A camera pan-tilt head needs a fixed plate that joins it to a robot. Datum: the vertical pan axis, with x along the robot's rows of holes.

- Above: a bearing carrier held by four 6-32 screws at x, y = ±13.47 mm. It comes off for service.
- The bearing's outer ring (19.05 mm outside, 17.5 mm inside) rests on the plate. Its inner ring (14.3 mm outside) and a 12.67 mm shaft turn freely.
- Below: a servo on four standoffs tapped 6-32, at x = -14 and 34, y = ±5 mm.
- Robot: 6-32 fixings in groups of four at 45° on a 38.1 mm circle, groups 38.1 mm apart along x. The pan axis sits over a group's centre or midway between two.
- Load: 310 N·mm tipping moment, from a 4.5 N camera tilted back until its weight hangs 69 mm from the pan axis.
- Indoors, dry.
- 1,500 a year.

This is a flat plate with holes, so I laser-cut it from 6 mm ABS sheet and drill the small holes in a jig. At 75.8 × 36.6 mm it takes in every fixing.

The centre bore is 16 mm. It supports the bearing's outer ring and clears the inner ring and the shaft.

The carrier comes off for service, and threads cut in ABS would wear. Its four holes are therefore 5.05 mm, for brass heat-set inserts 3.8 mm long, set flush with the top. The last 2.2 mm of each hole leaves room for the screw's tip.

Eight 3.7 mm holes serve the robot: those at x = ±24.6 mm when the axis is over a group, those at ±32.5 mm when it is midway.

The weakest section is near x = -14 mm, where four holes leave about 19 mm of width. There 310 / (19 × 6² / 6) = 2.7 MPa, which is low for ABS.

CAD program (CadQuery, mm):

```python
"""Pan plate."""

from math import sqrt
import cadquery as cq

T = 6.0
CLEAR = 3.7                     # passes a 6-32 screw
SERVO_MID = 10.0
SERVO_HOLES = [(SERVO_MID + x, y) for x in (-24, 24) for y in (-5, 5)]      # 48 x 10 pattern
PLATE_L, PLATE_W, PLATE_R = 75.8, 36.6, 5.0
CHANNEL = 38.1
SQUARE = CHANNEL / 2 / sqrt(2)
MOUNT_HOLES = [(x, y) for x in (-SQUARE, SQUARE) for y in (-SQUARE, SQUARE)]
SPARE_HOLES = [(side * x, y) for side in (-1, 1) for x in (CHANNEL - SQUARE, CHANNEL / 2 + SQUARE) for y in (-SQUARE, SQUARE)]
PLATE_BORE = 16.0
INSERT_HOLE = 5.05

plate = (
    cq.Workplane("XY")
    .box(PLATE_L, PLATE_W, T, centered=(True, True, False))
    .edges("|Z")
    .fillet(PLATE_R)
    .faces(">Z")
    .workplane(origin=(0, 0, T))
    .hole(PLATE_BORE)
    .pushPoints(SPARE_HOLES + SERVO_HOLES)
    .hole(CLEAR)
    .pushPoints(MOUNT_HOLES)
    .hole(INSERT_HOLE)
)

result = plate
```
